Seven upright ribs, 30° apart, carry the mirror, screen and outer shell of a simulator's display. Radii count from the display's upright axis, heights from the hall floor.

- Foot: welded to a flat aluminium ring, radius 2,100 to 2,380, top at 2,430.
- In front: a mirror film on a sphere of radius 2,900 about height 5,000, from 2,930 to 4,510. Between its edges nothing may touch it, and air must pass behind. Its upper and lower edges are taped to 10 mm rims, welded between the ribs, and pull up to 3 kN on a rib. Its ends are taped to 20 mm cheeks, welded to the front of the two outer ribs, and pull each of these sideways with up to 3.7 kN.
- Behind: aluminium strips 60 wide and 4 thick are welded on. Their inner faces follow a sphere of 3,038 about height 4,650, from 2,700 to 4,525; from 4,635, an upright at radius 3,041, then an arc of 991 about radius 2,050, height 4,740.
- Roof underside: 5,735. Roof spars end at radius 1,100.
- A screen ring hangs below: top at 5,285, radius 1,717 to 1,880. Allow 300 N there, shaking included.
- 84 a year.

The rib has to reach from the foot's ring, round behind the mirror and over to the screen, so I make it one flat C-shaped plate. Laser cutting puts every seat in one outline, with no joint to align. It is 10 mm aluminium 5052, which welds to the ring and strips.

The inner edge follows a sphere of 2,955 mm. That keeps it 55 mm off the film and lets suction spread from bay to bay. The back is cut in for the two strips, so they sit on matched curves.

The plate narrows to about 119 mm near the mirror's top. The screen's 300 N acts some 1.18 m inward: 354 N m / (10 x 119² / 6) = 15 MPa. Bending from the film's pull is to be tested. So are the two outer ribs under the sideways pull of the film's ends: it bends them across their 10 mm, where cheek, strip and shell must help to bear it.

The foot is 198 mm wide on the ring. A leg, 110 mm wide at its end, drops to the screen ring, and a 55 mm deep tip meets the roof spars.

The model, in CadQuery:

```python
"""Display rib. It stands clear of the film, so that the suction passes from bay to bay; its two strips are let into its back. Drawn lying flat: x is the radius, y the height above the hall floor."""

import math
import cadquery as cq

BOND = 0.1  # glue line
DECK = 2420
SKIN = 8
SHELL_R, SHELL_Z, SHELL_SPAN = 3050, 4650, (2700, 4480)
DOME_R, DOME_CENTRE, DOME_FOOT, DOME_SKIN = 1000, (2050, 4740), 4635, 5
GORE_SPAN = (2725, 4525)
DISPLAY_RIB_T = 10
BASE_RING = (2100, 2380)
ROOF_REACH = 1100
MIRROR_R = 2900
MIRROR_Z = 5000
MIRROR_SPAN = (2930, 4510)
MIRROR_ROOM = 55
RIB_CAP_T = 4
RIB_CAP_BOND = 0.2
SCREEN_R = 1720
SCREEN_RING = 1880
SCREEN_RING_TOP = 5285
DOME_TOP = DOME_CENTRE[1] + DOME_R


def arc(centre, radius, low, high):
    """Start, middle and end of an arc between two angles."""
    angles = [math.radians(a) for a in (low, (low + high) / 2, high)]
    return [(centre[0] + radius * math.cos(a), centre[1] + radius * math.sin(a)) for a in angles]


def sphere_arc(radius, centre, span, beyond=0, off=0):
    """The arc of a sphere between two heights, moved inward by off between the same angles."""
    low, high = (math.degrees(math.asin((z - centre) / radius)) for z in (span[0] - beyond, span[1] + beyond))
    return arc((0, centre), radius - off, low, high)


def display_section(off):
    """All that lies inside shell and dome, so far below their skin."""
    foot = DECK + DISPLAY_RIB_T
    shell = sphere_arc(SHELL_R, SHELL_Z, SHELL_SPAN, 25, off)
    dome = arc(DOME_CENTRE, DOME_R - min(off, DOME_SKIN + BOND), 0, 90)
    return (
        cq.Workplane("XY")
        .moveTo(*shell[0])
        .threePointArc(*shell[1:])
        .lineTo(dome[0][0], DOME_FOOT)
        .lineTo(*dome[0])
        .threePointArc(*dome[1:])
        .lineTo(1, dome[2][1])
        .lineTo(1, foot)
        .lineTo(shell[0][0], foot)
        .close()
    )


def display_rib():
    """From the base ring up behind the mirror and over to the screen."""
    edge = sphere_arc(MIRROR_R + MIRROR_ROOM, MIRROR_Z, MIRROR_SPAN, 10)
    opening = (
        cq.Workplane("XY")
        .moveTo(*edge[0])
        .threePointArc(*edge[1:])
        .lineTo(2860, 4950)
        .lineTo(2620, 5400)
        .lineTo(2150, 5590)
        .lineTo(SCREEN_RING, 5590)
        .lineTo(SCREEN_RING - 20, SCREEN_RING_TOP)
        .lineTo(SCREEN_R + 30, SCREEN_RING_TOP)
        .lineTo(SCREEN_R - 30, 5610)
        .lineTo(ROOF_REACH, 5680)
        .lineTo(ROOF_REACH, DOME_TOP)
        .lineTo(0, DOME_TOP)
        .lineTo(0, DECK)
        .lineTo(BASE_RING[0] + 20, DECK)
        .close()
        .extrude(DISPLAY_RIB_T / 2, both=True)
    )
    return display_section(SKIN + BOND).extrude(DISPLAY_RIB_T / 2, both=True).cut(opening)


def shell_cap_seat():
    radius, span = SHELL_R - SKIN - RIB_CAP_BOND, (SHELL_SPAN[0], GORE_SPAN[1])
    seat = sphere_arc(radius, SHELL_Z, span, off=RIB_CAP_T)
    back = sphere_arc(radius, SHELL_Z, span, off=-SKIN)
    return (
        cq.Workplane("XY")
        .moveTo(*seat[0])
        .threePointArc(*seat[1:])
        .lineTo(*back[2])
        .lineTo(2 * SHELL_R, back[2][1])
        .lineTo(2 * SHELL_R, back[0][1])
        .lineTo(*back[0])
        .close()
        .extrude(DISPLAY_RIB_T / 2, both=True)
    )


def dome_cap_seat():
    radius = DOME_R - DOME_SKIN - RIB_CAP_BOND
    seat = arc(DOME_CENTRE, radius - RIB_CAP_T, 0, 90)
    top = DOME_CENTRE[1] + radius + SKIN
    return (
        cq.Workplane("XY")
        .moveTo(seat[0][0], DOME_FOOT)
        .lineTo(*seat[0])
        .threePointArc(*seat[1:])
        .lineTo(seat[2][0], top)
        .lineTo(2 * SHELL_R, top)
        .lineTo(2 * SHELL_R, DOME_FOOT)
        .close()
        .extrude(DISPLAY_RIB_T / 2, both=True)
    )


result = display_rib().cut(shell_cap_seat()).cut(dome_cap_seat())
```
